This axle carries the small front wheel of a robotic mower in its fork. The plastic fork's legs are 3.7 mm thick, with inner faces 28.3 mm and outer faces 35.7 mm apart. Their holes are 6.15 mm. The wheel turns on the axle; its hub is 27.4 mm long, and its bore is narrowest in the middle, at 6.24 mm.

In the worst case the mower lands on this one wheel with 420 N. Wet grass, sand and fertiliser reach the axle all season. It must be removable to clean or replace the wheel, and must not work out sideways. Quantity: 60,000 a year.

The bores call for a 6 mm pin. Because the hub bears first in its middle, I put the whole 420 N there. Over the 32 mm between the legs' centres that gives 3,360 N mm and 158 MPa, below the roughly 205 MPa at which 304 yields. 304 also stands the wet.

At 60,000 a year I head the pin from wire, which forms the 10 mm head without cutting it from thicker bar. A rolled groove, 5 mm across and 0.8 mm wide, takes a standard E-clip at the other end. It starts 36.2 mm from the head, so the fork has 0.5 mm of play and isn't pinched. The pin runs on 2.5 mm past the groove to back up the clip, and its end is chamfered to find the holes.

The model, in build123d:

```python
"""Caster axle."""

from build123d import *

FORK_OUT = 18.5
CASTER_AXLE_D = 6
AXLE_PIN = CASTER_AXLE_D, 2 * FORK_OUT + 2.5, 5, 2 * FORK_OUT - 0.8, 0.8, 10, 2


def turned(profile, r=0):
    """A profile of (radius, z) points revolved about z, with a rounding radius as a third item where a corner is round."""
    with BuildPart() as body:
        with BuildSketch(Plane.XZ) as section:
            with BuildLine():
                Polyline([p[:2] for p in profile], close=True)
            make_face()
            for x, z, radius in (p for p in profile if len(p) > 2):
                fillet(section.vertices().sort_by_distance((x, z, 0))[0], radius)
        revolve(axis=Axis.Z)
    return body.part.solid()


def grooved_pin(d, length, groove_d, groove_at, groove_w, head_d, head_h):
    """A headed pin with the groove for an E-clip. The head's inner face is at z = 0: the shank rises from it, and the head lies below."""
    r, g = d / 2, groove_d / 2
    with BuildPart() as pin:
        add(turned([(0, -head_h), (head_d / 2, -head_h, 0.5), (head_d / 2, 0), (r, 0), (r, groove_at), (g, groove_at), (g, groove_at + groove_w), (r, groove_at + groove_w),
                    (r, length - 0.5), (r - 0.5, length), (0, length)]))
    return pin.part


result = grooved_pin(*AXLE_PIN)
```
